A vacuum oven's glass door seals on a silicone gasket round the chamber's mouth. This part is the seat under that gasket.

- The chamber is 280 x 300 inside with R20 corners, and its wall is 2.5 mm of 304 stainless steel. The wall's edge stands 7.3 mm in front of the cabinet's front face.
- The sealing face stands 12 mm in front of the same face. It must be flat all round, without a step.
- Nothing may project into the 280 x 300 opening.
- The gasket is pushed on by hand, grips the part and hooks behind its outer edge.
- Under full vacuum the door presses with 10 kN. Pressure on the gasket should stay near 1 MPa.
- During assembly the chamber passes from behind through an opening of 300 x 320 with R30.
- Joint and surface are vacuum-tight, at up to 200 °C, with water vapour, and are wiped with alcohol.
- Quantity: 1,000 a year.

The chamber's bare edge would cut into the gasket: 10,000 N on about 1,130 x 2.5 mm is 3.5 MPa. A ring 8 mm wide brings that to 10,000 / (1,150 x 8) = 1.1 MPa over its full width. It can't be much wider, for at 296 x 316 outside it has 2 mm all round when the chamber goes through the cabinet's front.

I bend it from 8 x 5 bar of 304, the same steel as the chamber, so the two weld together and stand the same vapours. Bent on edge round R20, the outer fibres stretch by 4 / 24 = 17%, which annealed 304 takes easily. A ring cut from plate would waste the whole middle.

The bar's edges are rounded by 1.5 mm, so they don't cut the rubber as it is pushed on. Its inner side is flush with the chamber wall, and the overhang is all outside, where the gasket hooks on.

Welding warps the ring. The face therefore carries 0.3 mm extra, ground off once the chamber is welded, and 4.7 mm remain.

The model, in OpenSCAD:

```openscad
// Rim ring. Spreads the door's 10 kN under the gasket, to 1.1 MPa; its face is ground flat once the chamber is welded.

$fn = 96;

CHAMBER_W = 280;
CHAMBER_H = 300;
CHAMBER_R = 20;
RIM_Y = -12;
// round-edged bar that carries the gasket, and what is ground off its face
RIM_W = 8;
RIM_T = 5;
RIM_R = 1.5;
RIM_STOCK = 0.3;
LINER_Y = RIM_Y - RIM_STOCK + RIM_T;

eps = 0.01;

// section of the bar, at its distance from the centre of a corner
module bar() {
    difference() {
        translate([CHAMBER_R + RIM_R, LINER_Y - RIM_T + RIM_R])
            offset(r = RIM_R)
                square([RIM_W - 2 * RIM_R, RIM_T - 2 * RIM_R]);
        // ground face
        translate([CHAMBER_R - eps, RIM_Y - RIM_STOCK - eps])
            square([RIM_W + 2 * eps, RIM_STOCK + eps]);
    }
}

// one corner and the straight that leads to it
module side(length) {
    rotate_extrude(angle = 90) bar();
    rotate([90, 0, 0]) linear_extrude(length) bar();
}

module ring() {
    w = CHAMBER_W - 2 * CHAMBER_R;
    h = CHAMBER_H - 2 * CHAMBER_R;
    translate([w / 2, h / 2, 0]) side(h);
    translate([-w / 2, h / 2, 0]) rotate(90) side(w);
    translate([-w / 2, -h / 2, 0]) rotate(180) side(h);
    translate([w / 2, -h / 2, 0]) rotate(270) side(w);
}

rotate([-90, 0, 0]) ring();
```
